The cylinder that balances a robot's arm hangs on a pin at its rear end, pulls with up to 40 kN all day and with 63 kN at worst, and swings through about 30°. This part joins cylinder and pin. From the pin's axis: the cylinder's cap has its shoulder at 66 mm, with an M24 x 1.5 stud 24 mm long pointing at the pin. On the pin sits a sealed roller bearing, 80 mm outside and 28 mm wide, which must be held both ways. A spacer on one side and the pin's head on the other, both 47 mm across, touch its inner ring, and the robot's bracket stands 24 mm from the bearing's middle. It works in a hall that is hosed down. Volume is 400 a year.

I mill it from C45, tap it and paint it. The shape is a ring of 124 mm with a neck 48 mm wide that ends at the cap's shoulder.

The bearing drops into an 80 mm seat against a ledge with a 73 mm opening, and a circlip in an 83.5 mm groove shuts it in. Ledge and circlip both leave room for the 47 mm spacer and pin head to reach the inner ring. At 42 mm thick, the eye has 7 mm on each side of the bearing for ledge and circlip, and still clears the bracket by 3 mm.

Beside the bearing, the two sides of the ring have about 1,890 mm² together, so 63 kN makes 33 MPa on average. Bending of the ring adds to that, and C45 leaves room for it.

The thread runs from the neck's face right into the seat, 26 mm. The 24 mm stud thus stops 2 mm short of the bearing. Fillets of 10 mm ease the corners between ring and neck.

The part in build123d (millimetres):

```python
"""Rear eye."""

from types import SimpleNamespace as Size
from build123d import *

LEAD = 1  # lead-in chamfer
PITCH = {3: 0.5, 4: 0.7, 5: 0.8, 6: 1, 8: 1.25, 10: 1.5, 12: 1.75, 16: 2, 24: 3}
FINE = 1.5  # pitch of ports and cylinder threads
EYE_T, EYE_NECK, EYE_SHOULDER, BEARING_D, BEARING_W = 42, 48, 73, 80, 28  # for a sealed spherical roller bearing of series 22208
CIRCLIP = (83.5, 2.65, 2.5)  # groove to DIN 472: diameter, width; the ring's thickness
REAR_EYE = (124, 66)
STUD_D = 24


def upward(x, y, z):
    return Plane((x, y, z), (1, 0, 0), (0, 0, 1))


def turned(profile, at=Plane.XY, mode=Mode.ADD):
    """Revolves an outline of (radius, z) points about the plane's normal."""
    with BuildSketch(Plane(at.origin, at.x_dir, -at.y_dir)) as half:
        Polygon(*profile, align=None)
    revolve(half.sketch, Axis(at.origin, at.z_dir), mode=mode)


def disc(d, z0, z1, at=Plane.XY, mode=Mode.ADD, bore=0):
    turned([(bore / 2, z0), (d / 2, z0), (d / 2, z1), (bore / 2, z1)], at, mode)


def seat(name, at, d, depth, cast=0, in_line=False):
    """A fitted bore with a lead-in, sunk from the plane; in_line: it passes its wall, and is finished from behind with the register that it must lie true to."""
    return Size(name=name, at=at, d=d, depth=depth, cast=cast, above=0, in_line=in_line)


def tapped(name, at, points, d, depth, through=0, pitch=0, sink=0):
    """Tapped holes; through: the wall that the tap drill passes; sink: the chamfer at the mouth of one that stays open."""
    pitch = pitch or PITCH[d]
    return Size(name=name, kind="tap", at=at, points=points, d=d, depth=depth, pitch=pitch, drill=round(d - pitch + 0.01, 1),
                drill_depth=through or depth + 3 * pitch, through=bool(through), sink=sink)


def machine(cuts=(), holes=()):
    """Takes faces, seats and holes out of the part that is being built."""
    for cut in cuts:
        r = cut.d / 2
        if cut.depth:
            turned([(0, -cut.depth), (r, -cut.depth), (r, -LEAD), (r + LEAD + 0.2, 0.2), (0, 0.2)], cut.at, Mode.SUBTRACT)
        else:
            disc(cut.d, 0, cut.above + 1, cut.at, Mode.SUBTRACT)
    tools = []
    for hole in holes:
        r, core, end = hole.d / 2, hole.drill / 2, -hole.drill_depth - hole.through
        wall = [(r, -hole.depth), (core, -hole.depth), (core, end)] if hole.drill_depth > hole.depth else [(r, end)] + [(core, end)] * (core < r)
        mouth = [(r + hole.sink + 1, 1), (r, -hole.sink)] if hole.sink else [(r, 1)]
        with BuildPart(mode=Mode.PRIVATE) as tool:
            turned([(0, 1), *mouth, *wall, (0, end - 0.6 * core)])
        tools += [tool.part.moved(hole.at.location * Pos(x, y)) for x, y in hole.points]
    if tools:
        add(tools, mode=Mode.SUBTRACT)


def eye_outline(size):
    d, neck = size
    with BuildSketch() as outline:
        Circle(d / 2)
        Rectangle(neck, EYE_NECK, align=(Align.MIN, Align.CENTER))
        fillet(outline.vertices().filter_by(lambda v: 0 < v.X < neck - 1), 10)
    return outline.sketch


def eye_features(size):
    wall = size[1] - BEARING_D / 2 + 6
    return ([seat("Bearing seat", upward(0, 0, EYE_T / 2), BEARING_D, (EYE_T + BEARING_W) / 2, EYE_SHOULDER)],
            [tapped("Stud thread", Plane((size[1], 0, 0), (0, 1, 0), (1, 0, 0)), [(0, 0)], STUD_D, wall, through=wall, pitch=FINE)])


size = REAR_EYE

with BuildPart() as eye:
    extrude(eye_outline(size), EYE_T / 2, both=True)
    disc(EYE_SHOULDER, -EYE_T, EYE_T, mode=Mode.SUBTRACT)
    disc(CIRCLIP[0], BEARING_W / 2, BEARING_W / 2 + CIRCLIP[1], mode=Mode.SUBTRACT)
    machine(*eye_features(size))

result = eye.part
```
